On this toy narwhal the horn is also a push button. It slides 0.9 mm straight down in a well in the forehead. Datum: the well's floor on the slide's axis; x forward, z up, horn released.

- Well: oval, 12.6 mm along x by 14.0 mm at the floor, centred at x -0.3, widening upward
- Fixed post on the axis: 8.4 mm across to z 1.8, 7.7 mm to z 5.0, 6.2 mm to z 8.0
- Two keys on the post, 9.2 mm over both, 1.4 mm wide, at 45 degrees to x, one at the front left and one at the rear right, up to z 5.0
- Return spring: 7.3 mm outside, from z 5.0 to 9.0
- Plunger from below: at its end 4.2 mm round with a flat on the toy's left, 1.6 mm from its axis, ending at z 10.4; its 1.7 mm tapping screw ends at z 15.35
- Loads: 90 N up, 67 N sideways at z 17, 0.45 N m twist, 30 N down
- Pressing point less than 7 mm ahead of the axis; top below z 24
- Looks like a narwhal's twisted tusk; 100,000 a year

The look calls for a spiral, and the post for a hollow. So a round bead winds three times round a solid core, which floors the grooves and leaves material round the hollow. The horn leans 22 degrees forward and tops out about 20 mm above the well's floor, with its tip some 4 to 5 mm ahead of the axis.

Inside, the hollow steps with the post at about 0.15 mm of play a side, so the post can back the horn against a sideways pull. Closed grooves take the keys, also with 0.15 mm. The foot stands 0.9 mm above the floor and is the lower stop, so a hard press lands on the shell.

Above the spring's seat, a flatted socket takes the plunger's end. The screw has about 3.3 mm of full thread beyond it: 90 / (π x 1.7 x 3.3) = 5 MPa.

It is moulded in PVC. Two side splits free the coils, and one core forms the hollow.

The model, in CadQuery:

```python
"""Horn, released. The brief's datum lies at x 12.2, y 0, z 28.7 here; y points to the toy's left."""

import math
import cadquery as cq

HORN_FOOT, HORN_LEAN, HORN_END = (10.2, 0, 30), 22, 95
HORN_COILS = [(0.7, 0.9, 1.9), (3.3, 2.8, 3.05), (3.55, 5.6, 3.15), (3.45, 8.8, 3.1), (2.75, 11.6, 2.8), (2.3, 14.5, 2.8), (1.7, 17.4, 2.65)]  # each half turn: radius, height, half thickness
HORN_BULB = (1.7, 0, 1, 5.5)  # the round foot under the first coil
HORN_CORE = [(1.5, 3.4), (4.5, 5), (8.5, 4.6), (11.6, 4.2), (14.3, 3.4), (16.2, 2.2), (17.1, 0.8)]  # height, radius: it floors the grooves between the coils
HORN_X = 12.2
WELL_Z = 28.7
HORN_TRAVEL = 0.9
HORN_Z = WELL_Z + HORN_TRAVEL
PLINTH_D = 8.4
PLINTH_Z = 30.5
POST_D = 7.7
SPRING_Z = 33.7
KEY_TURN, KEY_REACH, KEY_W, KEY_PLAY = 45, 4.6, 1.4, 0.15  # two keys on the post take a twist of the horn, where its first coil is thickest
PLUNGER_D = 4.4
PLUNGER_FLAT = 1.7
PLUNGER_TOP = 39.1
HORN_SCREW_L, HORN_SCREW_Z = 16, 28.05
SPRING_L = 4
PILOT_D = 1.35


def keyed_round(plane, play):
    """The plunger's section: round, with a flat on the left."""
    radius, flat = PLUNGER_D / 2 + play, PLUNGER_FLAT + play
    half = math.sqrt(radius**2 - flat**2)
    return plane.moveTo(half, flat).threePointArc((0, -radius), (-half, flat)).close()


def key_bar(play):
    """A bar across the post, whose ends stand out as its keys; with play, their grooves in the horn."""
    bar = cq.Sketch().rect(2 * (KEY_REACH + play), KEY_W + 2 * play, angle=KEY_TURN)
    return bar.vertices().fillet(play).reset() if play else bar


def horn_turns():
    """A round bead wound three times about the horn's axis, a half turn at a time, with a round tip."""
    halves = len(HORN_COILS) - 1
    sizes = cq.Edge.makeSpline([cq.Vector(*c) for c in HORN_COILS], parameters=list(range(halves + 1)))

    def centre(s):
        radius, height, _ = sizes.positionAt(s, mode="parameter").toTuple()
        angle = math.radians(HORN_END + 180 * (s - halves))
        return cq.Vector(radius * math.cos(angle), radius * math.sin(angle), height)

    def section(s, tip=0):
        """Square to the path; its inner side is flattened where the path turns tightly."""
        a, p, b = centre(s - 0.01), centre(s), centre(s + 0.01)
        way, thick = (b - a).normalized(), sizes.positionAt(s, mode="parameter").z
        bend = (a + b - p * 2) * (1 / ((b - a).Length / 2) ** 2)
        inward = bend - way * bend.dot(way)
        flat, size = max(thick - 0.8 / inward.Length, 0), math.cos(math.radians(tip))
        plane = cq.Plane(p + way * (thick * math.sin(math.radians(tip))), inward, way)
        round_ = [(math.cos(k * math.pi / 8), math.sin(k * math.pi / 8)) for k in range(16)]
        points = [plane.toWorldCoords((size * (thick * u - flat * max(u, 0) ** 3), size * thick * v, 0)) for u, v in round_]
        return cq.Wire.assembleEdges([cq.Edge.makeSpline(points, periodic=True, parameters=list(range(17)))])

    runs = [[section(n + k / 14) for k in range(15)] for n in range(halves)]
    runs[-1] += [section(halves, tip) for tip in (*range(10, 90, 10), 89.9)]
    return [cq.Solid.makeLoft(run) for run in runs]


core = (
    cq.Workplane("XZ")
    .spline([(r, h) for h, r in HORN_CORE])
    .lineTo(0, HORN_CORE[-1][0])
    .lineTo(0, HORN_CORE[0][0])
    .close()
    .revolve(360, (0, 0, 0), (0, 1, 0))
)
horn = cq.Workplane().sphere(HORN_BULB[3]).translate(HORN_BULB[:3]).union(core)
for turn in horn_turns():
    horn = horn.union(turn)
horn = cq.Workplane(obj=horn.val().moved(cq.Location(HORN_FOOT, (0, 1, 0), HORN_LEAN)))
horn = horn.cut(cq.Workplane(origin=(HORN_X, 0, HORN_Z)).rect(80, 80).extrude(-40))

# the hollow that slides over the post and its keys, the plunger's socket and the screw's pilot hole
step, roof = PLINTH_Z + HORN_TRAVEL, SPRING_Z + SPRING_L
hollow = (
    cq.Workplane("XZ", origin=(HORN_X, 0, 0))
    .polyline([
        (0, HORN_Z),
        (PLINTH_D / 2 + 0.18, HORN_Z),
        (PLINTH_D / 2 + 0.15, step - 0.1),
        (POST_D / 2 + 0.15, step + 0.2),
        (POST_D / 2 + 0.09, roof),
        (0, roof),
    ])
    .close()
    .revolve(360, (0, 0, 0), (0, 1, 0))
)
grooves = (
    cq.Workplane(origin=(HORN_X, 0, HORN_Z))
    .placeSketch(key_bar(KEY_PLAY))
    .extrude(SPRING_Z + HORN_TRAVEL + KEY_PLAY - HORN_Z, taper=0.55)
)
socket = keyed_round(cq.Workplane(origin=(HORN_X, 0, roof)), -0.02).extrude(PLUNGER_TOP - roof, taper=1)
pilot_foot = cq.Vector(HORN_X, 0, PLUNGER_TOP)
pilot = cq.Solid.makeCone(PILOT_D / 2 + 0.03, PILOT_D / 2 - 0.04, HORN_SCREW_Z + HORN_SCREW_L + 0.6 - PLUNGER_TOP, pilot_foot)
lead_in = cq.Solid.makeCone(PILOT_D / 2 + 0.2, PILOT_D / 2, 0.3, pilot_foot)

result = horn.cut(hollow).cut(grooves).cut(socket).cut(pilot).cut(lead_in)
```
